A lower side panel on our sweeper needs a fixing point below the frame, one on each side, 400 a year. Heights are from the road, and y is from the centreline.

A steel rail, 30 mm wide from y 526 to 556, runs along the machine with its underside at 516. Directly below it, the edge of an 8 mm steel deck ends at y 526, between heights 470 and 478. The panel carries a bonded M6 collar at height 370, whose end face lies at y 556. The screw must go in from the machine's inner side and stay hidden from outside; its head is 10 mm across and we have M6x12. The panel weighs about 2 kg and hangs on four such points, so even on a bump this one sees some 15 N. Road spray reaches it.

Fifteen newtons would allow almost anything, so I choose what fits the gap and welds without a jig. The space from the deck's edge to the collar is 30 mm, which is exactly a 30 x 30 x 2 mm square tube in S235. It is sawn square to 166 mm, butts under the rail and is also welded to the deck's edge, so it can't swing.

The screw hole is 20 mm above the lower end, at height 370. A 6.6 mm hole goes through both walls, and the inner wall is opened to 12 mm. The screw's head passes through that wall and bears on the outer one. An M6x12 then reaches the collar, and tightening it does not crush the tube.

CAD program (FreeCAD, mm):

```python
"""Hanger, drawn as it stands on the machine's left: x runs rearward, y toward the machine's inner side and z up.
Its origin is the middle of the tube's lower end, 350 above the road and 541 from the centreline. The right one is turned half round."""

import FreeCAD as App
import Part
from FreeCAD import Vector

MAIN_DECK_Z, MAIN_DECK_T = 570, 6
MAIN_TOP = MAIN_DECK_Z + MAIN_DECK_T
TUBE, TUBE_WALL, ACCESS_D = 30, 2, 12  # a screw's head passes the near wall and bears on the far one
WAIST_H = 60
HANGER_Z = 370


def rounded_bar(w, h, r, length):
    bar = Part.makeBox(w, h, length, Vector(-w / 2, -h / 2, 0))
    upright = [e for e in bar.Edges if e.BoundBox.ZLength > length / 2]
    return bar.makeFillet(r, upright)


length = MAIN_TOP - WAIST_H - HANGER_Z + 20
w = TUBE
h = TUBE
wall = TUBE_WALL
through_h = [20]
d = 6.6
offset = 0
access = 1

tube = rounded_bar(w, h, 2 * wall, length).cut(rounded_bar(w - 2 * wall, h - 2 * wall, wall, length))
for z in through_h:
    tube = tube.cut(Part.makeCylinder(d / 2, 2 * h, Vector(offset, -h, z), Vector(0, 1, 0)))
    tube = tube.cut(Part.makeCylinder(ACCESS_D / 2, h, Vector(offset, 0, z), Vector(0, access, 0)))

result = tube
Part.show(result)
```
